- Job: a thumb button on a pipette controller that pushes at least 0.2 mL of air down the pipette to expel the last drop, then returns by itself.
- Distances run forward from the foot of the boss that carries it.
- Boss: a hollow, rigid stub, 14.7 mm across at its foot and 14.6 at its end, 5 mm long, open to the pipette's air. A flat disc 19 mm across surrounds its foot. The joint must be airtight.
- Handle shell: its inner face lies 1.4 mm forward and can trap an edge up to 19 mm across. Its hole is 16.7 mm wide, and its outer surface lies about 7 mm forward at the hole's centre.
- Between presses the dome must keep its shape under suction of up to 8 kPa, or the liquid would shift.
- Wiped with 70% ethanol, used at 0 to 35 °C.
- Quantity: 50,000 a year.

The button has to pump, spring back and seal, and one piece of moulded silicone, 50 Shore A, does all three.

- **Volume.** The crown is a hemisphere of 7.2 mm inner radius. Pressed in by 5 mm, it folds over a cap 2.5 mm high and displaces 2 × 0.125 = 0.25 mL, to be tested.
- **Height.** A 6 mm skirt lifts the crown to 14.2 mm, about 7 mm proud of the handle. At 5 mm of press the crown's inside is still 3.2 mm from the boss.
- **Wall, 1 mm.** With a modulus of about 2.2 MPa an ideal rubber sphere buckles at 1.33 × 2.2 × (1 / 7.7)² = 0.049 MPa, six times the 8 kPa; real domes buckle earlier.
- **Seal.** The flange's 13.4 mm bore stretches by about 10% over the boss. The shell traps its 19 mm rim, 1.4 mm thick.

The mould parts at the flange's rim, away from the sealing bore.

The model, in build123d:

```python
"""Blow-out dome."""

from build123d import *

DOME_D = 16.4
DOME_SKIRT = 6
DOME_WALL = 1
DOME_FLANGE_D = 19
DOME_FLANGE_T = 1.4
DOME_BORE = 13.4


def dome_form(inset=0):
    r = DOME_D / 2 - inset
    with BuildPart() as form:
        with BuildSketch(Plane.XZ):
            with BuildLine():
                crown = CenterArc((0, DOME_SKIRT), r, 0, 90)
                Polyline(crown @ 1, (0, 0), (r, 0), crown @ 0)
            make_face()
        revolve(axis=Axis.Z)
    return form.part


with BuildPart() as dome:
    add(dome_form())
    add(dome_form(DOME_WALL), mode=Mode.SUBTRACT)
    with BuildSketch():  # the flange seals on the boss
        Circle(DOME_FLANGE_D / 2)
        Circle(DOME_BORE / 2, mode=Mode.SUBTRACT)
    extrude(amount=DOME_FLANGE_T)

result = dome.part
```
